A machine's mains plug mustn't shake loose, yet a fitter has to free it by hand in seconds. Design the retainer that swings over it.
- Two eyes stand 40 apart, one on each side of the inlet. Each is 8 across, with a 2.2 cross hole; both holes lie on one line, the datum. The eyes can be slid on from the sides before they are screwed down.
- The plug is 25 wide between the eyes, and its shoulder lies about 27 above the datum.
- Above the shoulder the cord leaves through a soft sleeve, 9 to 11 across. It stands midway between the eyes, straight above the datum.
- The retainer has to stay in place under vibration, and must not cut the sleeve.
- Indoor air, with some dust. 400 a year.

One piece of bent wire does the whole job: pivot, legs and clip. I use 1.6 mm stainless 304, which is springy, doesn't rust, and turns freely in the 2.2 holes.

The ends run out to 24 from the middle, flush with the eyes' outer faces. The legs stand 28 apart on their centre lines, so 26.4 is clear for the 25 wide plug, and they rise 29, so the upright bail passes over its shoulder with 1.2 to spare.

There the top bar is bent sideways into an open loop. Its mouth is 8.4 clear and its belly 11.4. A sleeve of 9 to 11 snaps through the mouth and then sits loosely in the belly, so the bail can't swing back by itself, and a thumb pushes it off. The belly's centre lies 7.6 to one side of the legs, so with the sleeve in it the bail leans by 15 degrees. That brings the underside of the top bar down from 28.2 to 27.2, just above the shoulder at 27. Legs of 28 would bring it down to 26.2, which is 0.8 too low. All bends but the wider belly have a 2 mm radius on the centre line, so the sleeve meets only rounded wire.

CAD program (build123d, mm):

```python
"""Bail. Swings over the mains plug's shoulder, where its saddle clips round the cord's sleeve."""

import math
from build123d import *

INLET_PITCH = 40
EYE_D = 8
BAIL_D, BAIL_W, BAIL_H, BAIL_R = 1.6, 28, 29, 2  # high enough to clear the plug's shoulder when it leans, with the sleeve in its belly
SADDLE_D, SADDLE_MOUTH, SADDLE_FLARE = 13, 10, 20  # on the wire's centre line; it clips round a cord sleeve of 9 to 11
sin, cos, tan = (lambda a, f=f: f(math.radians(a)) for f in (math.sin, math.cos, math.tan))


def bail_saddle():
    """One side of the saddle from above: where the top bar ends, where its bend ends, and where the belly begins."""
    bar = SADDLE_MOUTH / 2 + BAIL_R
    neck = (bar - BAIL_R * cos(SADDLE_FLARE), -BAIL_R * (1 + sin(SADDLE_FLARE)))
    belly = SADDLE_D / 2 * cos(SADDLE_FLARE)
    return (bar, 0), neck, (belly, neck[1] - (belly - neck[0]) / tan(SADDLE_FLARE))


end = (INLET_PITCH + EYE_D) / 2
with BuildPart() as bail:
    with BuildLine() as path:
        for side in (1, -1):
            bar, neck, belly = ((side * x, y, BAIL_H) for x, y in bail_saddle())
            FilletPolyline((side * end, 0, 0), (side * BAIL_W / 2, 0, 0), (side * BAIL_W / 2, 0, BAIL_H), bar, radius=BAIL_R)
            TangentArc(bar, neck, tangent=(-side, 0, 0))
            Line(neck, belly)
        TangentArc(belly, (-belly[0], *belly[1:]), tangent=Vector(belly) - Vector(neck))
    with BuildSketch(Plane.YZ.offset(end)):
        Circle(BAIL_D / 2)
    sweep(path=path.wire())

result = bail.part
```
